Titanium sputtered inside an ion pump would soon coat the ceramic insulators that carry its 7 kV anodes and short them out, so each needs a live screen at its anode end. The insulator is 8 mm in diameter, and its 4.6 mm spigot passes through the screen into the anode's flat face. Measured from that face, an earthed cup of 12 mm outside diameter around the ceramic has its rim at 5.55 mm, and an earthed web lies at 13.25 mm with flanges 19.5 mm from the insulator's axis; the screen must lap over the earthed cup by at least 2 mm and keep 5 mm from all earthed metal; it works in ultra-high vacuum after a 400 °C bake, and 4,800 are needed a year.

The screen must reach over the earthed cup without coming near it, which makes it a larger cup facing the other way. At 4,800 a year a small drawing tool pays, and a cup 24 mm wide and 8 mm deep forms in one draw from 0.5 mm 304L.

The sizes follow from the 5 mm gap:

- The inside diameter is 23 mm, 5.5 mm clear of the 12 mm cup all round while both cups are centred.
- The 8 mm depth laps the earthed rim by 2.45 mm and leaves 5.25 mm to the web.
- The floor is 0.5 mm thick and stays 5.05 mm from the earthed rim.

A deeper cup would hide the ceramic better, but would soon come too close to the web.

The insulator's shoulder clamps the floor to the anode, with the spigot through a 5 mm hole. That hole lets the cup sit 0.2 mm off centre, and the earthed cup has the same play on the insulator's other spigot, so the gap between them can fall by 0.4 mm, to 5.1 mm. A cup 23 mm wide would be 5 mm clear when centred but only 4.6 mm at worst, 0.4 mm short of the need. At 24 mm the flanges are still over 7 mm away. At 7 kV over 5 mm a burr would concentrate the field and could start a spark, so the cups are tumbled.

CAD program (FreeCAD, mm):

```python
"""Anode shield."""

import FreeCAD as App
import Part
from FreeCAD import Vector

SHIELD_T = 0.5
SHIELD_R = 1.5
ANODE_SHIELD_D, ANODE_SHIELD_H = 24, 8  # this live cup laps over the earthed one, 5 off it even with both off centre, so no titanium reaches the ceramic
SPIGOT_HOLE = 5


def rounded_cylinder(d, z, length, radius):
    """Cylinder standing on z, with its bottom edge rounded."""
    body = Part.makeCylinder(d / 2, length, Vector(0, 0, z))
    bottom = [e for e in body.Edges if abs(e.CenterOfMass.z - z) < 1e-4]
    return body.makeFillet(radius, bottom)


d = ANODE_SHIELD_D
height = ANODE_SHIELD_H

outer = rounded_cylinder(d, 0, height, SHIELD_R + SHIELD_T)
inner = rounded_cylinder(d - 2 * SHIELD_T, SHIELD_T, height, SHIELD_R)
hole = Part.makeCylinder(SPIGOT_HOLE / 2, height, Vector(0, 0, -height / 2))

result = outer.cut(inner).cut(hole)
Part.show(result)
```
